- Holds the top or bottom edge of a floating glass door pane and passes two springs' force to it; 2,000 a year.
- Datum: the middle of the glass's edge. The glass is 12 mm thick, 348 mm wide and has no holes.
- A silicone channel, 320 mm long and 16 mm thick overall, laps both faces by 7 mm, stands 2 mm beyond the edge and should be squeezed lightly.
- A 2 mm strip closes the grip from behind. Three M4 screws hold it, 15 mm beyond the edge: one in the middle and one 110 mm to each side.
- Two 8 mm guides stand 145 mm to each side, 15 mm beyond the edge. The pane must slide and tilt a little on them.
- Springs on the guides, 10.8 mm inside and 14 mm outside, end 5.7 mm behind the datum. Each pushes backward with 44 N, at most 76 N.
- Room: 30 mm beyond the edge. A liner 14 mm in front must leave the pane 4 mm of travel.
- Hot glass, solvent vapour.

Glass without holes has to be held by its edge, and the springs have to act beyond it. I bend a 2 mm strip of 304 into a step. A front leg laps 7 mm over the glass, and a rear flange slides on the guides. The springs push the flange back, and the leg takes the glass with it, so the force does not depend on glue.

From the leg to the back of the flange is 15.4 mm. The strip closes on that face and squeezes the 16 mm channel by 0.6 mm.

The guide holes are 9.6 mm: 0.8 mm of play all round lets the pane settle flat on its seal, while the springs still bear on metal. The leg's front is 9.7 mm from the datum, which leaves 4.3 mm of travel.

Stainless needs no paint that hot glass could spoil. The part is symmetrical, so one shape fits both edges.

The model, in CadQuery:

```python
"""Glass carrier."""

import cadquery as cq

FRAME_T = 2
CLEAR = {3.5: 4, 4: 4.5, 5: 5.5, 6: 6.6, 8: 9, 10: 10.5}
GLASS_H = 340
EDGE_T, EDGE_LAP, EDGE_GRIP = 2, 7, 15.4  # silicone channel, squeezed from 16
CARRIER_L, CARRIER_W, CARRIER_SCREWS = 320, 27, (-110, 0, 110)
GUIDE_X = 145
GUIDE_Z = 185
GUIDE_HOLE = 9.6
SIDES = (-1, 1)

CARRIER_LINE = GUIDE_Z - GLASS_H / 2

g = EDGE_GRIP / 2
t = FRAME_T

# Bent sheet: inside radius t, outside radius 2 * t
carrier = (
    cq.Workplane("YZ")
    .moveTo(-EDGE_LAP, g)
    .lineTo(EDGE_T - t, g)
    .tangentArcPoint((t, -t))
    .lineTo(EDGE_T, -g + 2 * t)
    .tangentArcPoint((2 * t, -2 * t))
    .lineTo(CARRIER_W, -g)
    .lineTo(CARRIER_W, -g + t)
    .lineTo(EDGE_T + 2 * t, -g + t)
    .tangentArcPoint((-t, t))
    .lineTo(EDGE_T + t, g - t)
    .tangentArcPoint((-2 * t, 2 * t))
    .lineTo(-EDGE_LAP, g + t)
    .close()
    .extrude(CARRIER_L / 2, both=True)
)

guide_holes = (
    cq.Workplane("XY")
    .pushPoints([(s * GUIDE_X, CARRIER_LINE) for s in SIDES])
    .circle(GUIDE_HOLE / 2)
    .extrude(EDGE_GRIP, both=True)
)
screw_holes = (
    cq.Workplane("XY")
    .pushPoints([(x, CARRIER_LINE) for x in CARRIER_SCREWS])
    .circle(CLEAR[4] / 2)
    .extrude(EDGE_GRIP, both=True)
)

result = carrier.cut(guide_holes).cut(screw_holes)
```
